A powered table is guided by four posts. If its control fails, something at each post's lower end must stop the travel both ways. 400 a year.

Datum: the post's lower end face.

- The post is 20 mm in diameter, with an M8 thread 20 mm deep in its end.
- It runs in an aluminium housing: a chamber 31 mm in diameter, closed above by a shoulder with a 26 mm bore.
- At the bottom of the normal stroke a steel plate lies 9 mm below the datum. At the top, the shoulder lies 1 mm above it.
- The stop must act 1 mm beyond the stroke at either end.
- Loads on each post: 6.5 kN at the top and about 9 kN at the bottom.
- Nothing may hang below the part that lands.

One disc on the post's end can stop both ways: its rim meets the shoulder above, and its underside meets the plate below. The 9 mm gap and the 1 mm of overrun make it 8 mm thick.

Its diameter of 29 mm leaves 1 mm all round in the chamber and laps 1.5 mm over the shoulder. There 6.5 kN presses on 130 mm², or 50 MPa, which the aluminium bears.

An M8 button-head screw holds it. The head is sunk in a counterbore 15 mm wide and 5 deep, so the disc lands first. That leaves 3 mm under the head, with 6,500 N / (π × 14 × 3) = 49 MPa in shear.

It is a plain round part, so I turn it from free-cutting bar, part it off and face it. The lower edge is chamfered by 0.5 mm.

The model, in CadQuery:

```python
"""Stop disc. z = 0 is its underside; the datum, the post's lower end face, lies on its top at z = 8."""

import cadquery as cq

DISC_D = 29
DISC_T = 8
DISC_SUNK = 5
CLEAR = {3: 3.4, 4: 4.5, 5: 5.5, 6: 6.6, 8: 9, 10: 11}
BUTTON_HEAD = {3: 5.7, 4: 7.6, 5: 9.5, 6: 10.5, 8: 14}

result = (
    cq.Workplane("XY")
    .circle(DISC_D / 2)
    .extrude(DISC_T)
    .faces("<Z")
    .edges()
    .chamfer(0.5)
    .faces("<Z")
    .workplane(origin=(0, 0, 0))
    .cboreHole(CLEAR[8], BUTTON_HEAD[8] + 1, DISC_SUNK)
)
```
